- Holds a battery pack down on the sloping wall of a tilting cradle; the wall can reach 55° from level.
- Pack: 35 wide, 56 long, 17 mm high, 70 g, soft-cased. It must not be dented. Ribs on the wall, 3 mm high, stop it from sliding.
- Datum: the wall's surface and the middle of the pack's width.
- Two M3 threads at ±27.5 mm, in bosses that stand 2 mm above the wall, each 10 x 14 mm. They lie 17 mm from the middle of the pack's length, where a driver reaches both screws.
- A self-adhesive foam pad, 30 x 14 x 4 mm, goes between the part and the pack. It should be squeezed by about 1.3 mm.
- Knocks of 10 g, so 7 N away from the wall.
- The pack is changed every year or two with a hex key.
- Ten a year.

A strap over the pack with a screw at each side is enough. It is a hat-shaped strip of 1 mm 5052-H32 aluminium, laser-cut and bent four times. This alloy takes a 1 mm inside radius without cracking.

The height follows from the stack: 17 mm of pack and 2.7 mm of squeezed foam, less the 2 mm bosses, give 17.7 mm inside. The ears then seat on the bosses and the screws can't crush the pack.

Inside it is 38 mm wide, 1.5 mm clear of the pack at each side, so only foam touches it. The strip is 14 mm wide, as are foam and bosses. It sits 17 mm from the pack's middle and 11 mm from its nearer end, so a 7 N knock levers the pack up about that end and loads the strip with 7 x 28 / 11 = 18 N. At mid-span this gives 18 x 38 / 4 = 171 N·mm, or 73 MPa, well below the yield of about 190 MPa.

The pack's other end rises 56 / 11 = 5 times as far as the foam gives. To stay behind the 3 mm ribs, the foam must carry these 18 N before it gives 0.6 mm more. That is 18 / (30 x 14) = 0.043 MPa at 1.9 mm of squeeze. A medium closed-cell rubber sponge takes 0.035 to 0.063 MPa at a quarter of its thickness, here 1 mm, so at least 1.9 x 0.035 = 0.067 MPa at 1.9 mm, and does; a soft open-cell foam doesn't.

Squeezed by 1.3 mm, the firmest such sponge presses on the strip with about 1.3 x 0.063 x 30 x 14 = 34 N even without a knock. Taken at mid-span, this gives 34 x 38 / 4 = 323 N·mm, or 138 MPa, still below yield. A knock adds nothing until it exceeds this push.

The 12 mm ears leave the 3.4 mm holes clear of the bends and give the brake enough to hold.

The part in CadQuery (millimetres):

```python
"""Battery clamp. z = 0 is the top of the bosses, 2 mm above the wall; x = 0 is the middle of the pack's width, y = 0 the middle of the strip."""

import cadquery as cq

CLEAR = {2.5: 2.9, 3: 3.4, 4: 4.5}  # clearance holes by screw size
BATTERY_L = 35
BATTERY_H = 17
CLAMP_W = 14
CLAMP_T = 1
CLAMP_R = 1
CLAMP_EAR = 12
CLAMP_PLAY = 1.5
FOAM_T = 4
FOAM_SQUEEZE = 1.3
CLAMP_SCREW_X = BATTERY_L / 2 + CLAMP_PLAY + CLAMP_T + 7.5
CLAMP_BOSS_H = 2
CLAMP_HALF, CLAMP_H = BATTERY_L / 2 + CLAMP_PLAY, BATTERY_H + FOAM_T - FOAM_SQUEEZE - CLAMP_BOSS_H

outer, end = CLAMP_HALF + CLAMP_T, CLAMP_HALF + CLAMP_T + CLAMP_EAR
right = [(CLAMP_HALF, CLAMP_H), (CLAMP_HALF, 0), (end, 0), (end, CLAMP_T), (outer, CLAMP_T), (outer, CLAMP_H + CLAMP_T)]
clamp = (
    cq.Workplane("XZ")
    .polyline(right + [(-x, z) for x, z in right[::-1]])
    .close()
    .extrude(CLAMP_W / 2, both=True)
)
for corners, radius in (((right[0], right[4]), CLAMP_R), ((right[1], right[5]), CLAMP_R + CLAMP_T)):
    places = [(round(x, 3), round(z, 3)) for x, z in corners]
    clamp = (
        clamp.edges("|Y")
        .filter(lambda e: (round(abs(e.Center().x), 3), round(e.Center().z, 3)) in places)
        .fillet(radius)
    )

result = (
    clamp.copyWorkplane(cq.Workplane("XY", origin=(0, 0, CLAMP_T)))
    .rarray(2 * CLAMP_SCREW_X, 1, 2, 1)
    .hole(CLEAR[3])
)
```
